Needed: the gear that takes a micro servo's third reduction and drives its fourth. 100,000 a year. Heights are from its lower face.

- Runs freely on a fixed, hardened 1 mm pin, in grease, at about 220 rpm, both ways.
- Driven at 36:10 by a 10-tooth pinion: module 0.257, shift +0.1, available up to height 2.1 mm.
- Drives at 24:9 an output wheel of 24 teeth: module 0.345, shift −0.075, heights 2.1 to 5.7 mm.
- Both mates turn on one axis, 5.8 mm from the pin. Pressure angle 25°.
- It rests on a gear hub of 1.28 mm radius at height 0. The housing's ceiling is at 5.85 mm.
- Stall: about 60 mN·m through the gear, 38 N on the output teeth.
- Low mass; no swelling in damp air.

The 38 N at the output teeth decides the material. An estimated 100 MPa at the pinion's root rules out unfilled acetal, so the gear is PBT-GF30, with 135 MPa and no swelling. Wheel and pinion are moulded in one shot, so no joint has to carry the torque.

The wheel has 36 teeth and is 1.9 mm thick. That leaves 0.2 mm under the output wheel. The nine-tooth pinion rises to 5.7 mm and meets the output wheel over its full 3.6 mm. Its profile is shifted outward by 0.36 modules for thicker roots, and 0.74 mm of plastic remains between root and bore. Each root is one round that runs smoothly into the flanks, because a sharp corner would raise the stress.

The bore is reamed to 1.02 mm after moulding, true to the teeth. A small countersink clears its lower edge.

The model, in build123d:

```python
"""Third gear."""

from math import acos, cos, pi, radians, sin, tan
from build123d import *

PRESSURE_ANGLE = 25
WHEEL_3 = (0.257, 36, -0.58, 4.695, 4.17)
PINION_4 = (0.345, 9, 0.36, 2, 1.25)
ROOT_ROUND = 0.4  # height of the rounded root, in modules: one arc that runs smoothly into both flanks
FACE_1, FACE_2, FACE_3, FACE_4 = 0.75, 0.75, 1.9, 3.6
WHEEL_GAP = 0.2
GEAR_1_Z = 14.1
GEAR_2_Z = GEAR_1_Z + FACE_1 + WHEEL_GAP
GEAR_3_Z = GEAR_2_Z + FACE_2 + WHEEL_GAP
OUTPUT_Z = GEAR_3_Z + FACE_3 + WHEEL_GAP
PIN_D = 1
RUNNING_PLAY = 0.02
PIN_BORE = PIN_D + RUNNING_PLAY
BORE_CHAMFER = 0.12
BASE = (Align.CENTER, Align.CENTER, Align.MIN)


def toothed(toothing, first_tooth):
    """Involute spur teeth with rounded roots; first_tooth is the direction of one tooth's middle."""
    module, teeth, shift, tip, root = toothing
    pressure = radians(PRESSURE_ANGLE)
    base = module * teeth / 2 * cos(pressure)
    start = max(base, root + ROOT_ROUND * module)
    flank = [(0, 0.1, 0.3), (0.3, 0.62, 1)] if teeth < 30 else [(0, 0.45, 1)]

    def point(radius, tooth, side=0):
        """On the middle of a tooth, or on one of its flanks."""
        roll = acos(min(1, base / radius))
        half = (pi / 2 + 2 * shift * tan(pressure)) / teeth + tan(pressure) - pressure - tan(roll) + roll
        angle = radians(first_tooth + 360 * tooth / teeth) + side * half
        return radius * cos(angle), radius * sin(angle)

    with BuildSketch() as face:
        with BuildLine():
            for k in range(teeth):
                for side in (-1, 1):
                    for arc in flank:
                        ThreePointArc([point(start + f * (tip - start), k, side) for f in arc])
                ThreePointArc([point(tip, k, side) for side in (-1, 0, 1)])
                ThreePointArc(point(start, k, 1), point(root, k + 0.5), point(start, k + 1, -1))
        make_face()
    return face.sketch


def gap_toward(toothing, direction):
    return toothed(toothing, direction + 180 / toothing[1])


bored = True
wheel = WHEEL_3
face = FACE_3
wheel_mesh = 90
pinion = PINION_4
height = OUTPUT_Z + FACE_4 - GEAR_3_Z
pinion_mesh = 90
bore = PIN_BORE
bored = bored

with BuildPart() as gear:
    extrude(gap_toward(wheel, wheel_mesh), amount=face)
    extrude(toothed(pinion, pinion_mesh), amount=height)
    if bored:
        Cylinder(bore / 2, height, align=BASE, mode=Mode.SUBTRACT)
    Cone(bore / 2 + BORE_CHAMFER, bore / 2, BORE_CHAMFER, align=BASE, mode=Mode.SUBTRACT)

result = gear.part
```
